Design one wheel that serves both the driven and the idle axles of a 10 t rail cart, 240 a year. It runs on a rail head 40 mm wide, at 27 rpm, with the axle's centre 150 mm above the rail. It must guide the cart on both sides of the head and allow for a track that is some millimetres out of gauge. The worst load is 42 kN, and a driven wheel may have to pass 1,270 N m. The axle's seat is 80.06 mm, between a shoulder and a spacer ring 104 mm apart; the driven axle carries a key 22 mm wide that stands 5 mm proud. Bearing housings begin 57 mm either side of the wheel's middle. Scale lies on the rails.

The axle's height fixes the tread at 300 mm. With 30 mm of the rail head bearing, 42,000 / (300 x 30) = 4.7 N/mm², so I choose G42CrMo4, the cast grade of 42CrMo4, quenched and tempered.

The tread is 60 mm wide, which leaves 10 mm each side of a centred head. Two flanges, 20 mm high, guide it; their faces lean 12° and meet the tread in a 5 mm radius. The wheel is 100 mm wide over the rim and clears the housings.

Casting in sand forms the dished sides, with a 40 mm web and walls that lean 6° to leave the mould. The rim stays about 30 mm thick under the tread. The hub is 140 mm across and 104 mm long, to fill its place on the axle.

The bore is 80 mm, so the wheel is a press fit. Every wheel gets the keyway; on an idle axle it stays empty, which saves a second part.

The model, in build123d:

```python
"""Wheel."""

import math
from build123d import *

WHEEL_D, FLANGE_H, WHEEL_W, TREAD_W, FLANGE_ANGLE, TREAD_ROOT_R = 300, 20, 100, 60, 12, 5
RIM_BORE, WHEEL_WEB, WHEEL_HUB_D, WHEEL_HUB_L, WHEEL_BORE, WEB_SLOPE, WEB_R = 240, 40, 140, 104, 80, 6, 8
FLANGE_D = WHEEL_D + 2 * FLANGE_H
WHEEL_KEY = (22, 14, 90, 9, 5.4)


def hub_keyway(key, bore):
    with BuildSketch() as slot:
        Rectangle(bore / 2 + key[4], key[0], align=(Align.MIN, Align.CENTER))
    return slot.sketch


def wheel_dish(top):
    """The cast recess between hub and rim, from the web up to z = top."""
    lean = (top - WHEEL_WEB / 2) * math.tan(math.radians(WEB_SLOPE))
    with BuildSketch(Plane.XZ) as dish:
        Polygon((WHEEL_HUB_D / 2 + 3, WHEEL_WEB / 2), (RIM_BORE / 2 - 3, WHEEL_WEB / 2), (RIM_BORE / 2 - 3 + lean, top), (WHEEL_HUB_D / 2 + 3 - lean, top), align=None)
        fillet(dish.vertices().group_by(Axis.Y)[0], WEB_R)
    return dish.sketch


TREAD_MOUTH = TREAD_W / 2 + FLANGE_H * math.tan(math.radians(FLANGE_ANGLE))
FLANGE_EDGE = 2

with BuildPart() as wheel:
    Cylinder(FLANGE_D / 2, WHEEL_W)
    chamfer(wheel.edges().filter_by(GeomType.CIRCLE), FLANGE_EDGE)
    Cylinder((WHEEL_HUB_D + RIM_BORE) / 4, WHEEL_HUB_L)
    dish = wheel_dish(WHEEL_HUB_L)
    revolve(dish, Axis.Z, mode=Mode.SUBTRACT)
    revolve(dish.mirror(Plane.XY), Axis.Z, mode=Mode.SUBTRACT)
    with BuildSketch(Plane.XZ) as tread:
        Polygon((WHEEL_D / 2, -TREAD_W / 2), (FLANGE_D / 2, -TREAD_MOUTH), (FLANGE_D / 2, TREAD_MOUTH), (WHEEL_D / 2, TREAD_W / 2), align=None)
        fillet(tread.vertices().group_by(Axis.X)[0], TREAD_ROOT_R)
    revolve(axis=Axis.Z, mode=Mode.SUBTRACT)
    Hole(WHEEL_BORE / 2)
    chamfer([e for e in wheel.edges().filter_by(GeomType.CIRCLE) if abs(e.radius - WHEEL_BORE / 2) < 0.01], 1)
    extrude(hub_keyway(WHEEL_KEY, WHEEL_BORE), WHEEL_HUB_L, both=True, mode=Mode.SUBTRACT)

result = wheel.part
```
